When our robot's two-finger gripper closes, the prop gets drawn back toward the motor. Give it something solid to rest against.

It mounts on the flat end of an aluminium block, with an M4 thread 10 mm deep on the hand's axis, and that face is the datum. The motor's plastic case stands beside the block, from 8 to 32 mm off the axis, and ends 0.5 mm below the datum; it mustn't be touched. The fingers' side plates pass on both sides, their inner faces 18 mm from the axis. Nothing else comes within 40 mm in front. Props weigh up to 0.5 kg, and the fingers can press one back with about 50 N. Indoors. One a year.

The fingers' plates leave 36 mm between them, so I make the base a 34 mm disc with 1 mm of air on each side. Being round, it can't be fitted at a wrong angle. It covers the inner 9 mm of the motor's case; the outer 15 mm stays bare. There the nose's height keeps a flat prop off, unless it tilts more than about 22° toward the motor or is so narrow that it misses the nose and lands on the case. The case lies 0.5 mm lower, so the 50 N goes into the block and not into the plastic.

The disc is 4 mm thick and carries a 20 mm nose, 9 mm high in all. The nose stops the prop ahead of the disc. Outer edges have 1 mm chamfers so they don't mark it.

It is turned from 6061-T6 bar with a 4.5 mm hole, which has a 90° countersink, 9 mm wide, in the nose's face. A countersunk M4x16 screw passes 9 mm and engages 7 mm of the block's thread. A rounded head would stand about 2 mm proud, so a flat prop would rock on the screw and never rest on the nose; the countersunk head stays within the face. The countersink is 2.2 mm deep, and the 9 mm height has room for it.

The part in CadQuery (millimetres):

```python
"""Palm pad."""

import cadquery as cq

PAD_H = 9

result = (
    cq.Workplane("XY")
    .circle(34 / 2)
    .extrude(4)
    .faces("|Z")
    .edges()
    .chamfer(1)
    .faces(">Z")
    .workplane()
    .circle(20 / 2)
    .extrude(PAD_H - 4)
    .faces(">Z")
    .edges()
    .chamfer(1)
    # Clearance and countersink for an ISO 10642 screw.
    .faces(">Z")
    .workplane()
    .cskHole(4.5, 2.24 * 4, 90)  # no head stands proud of the nose
)
```
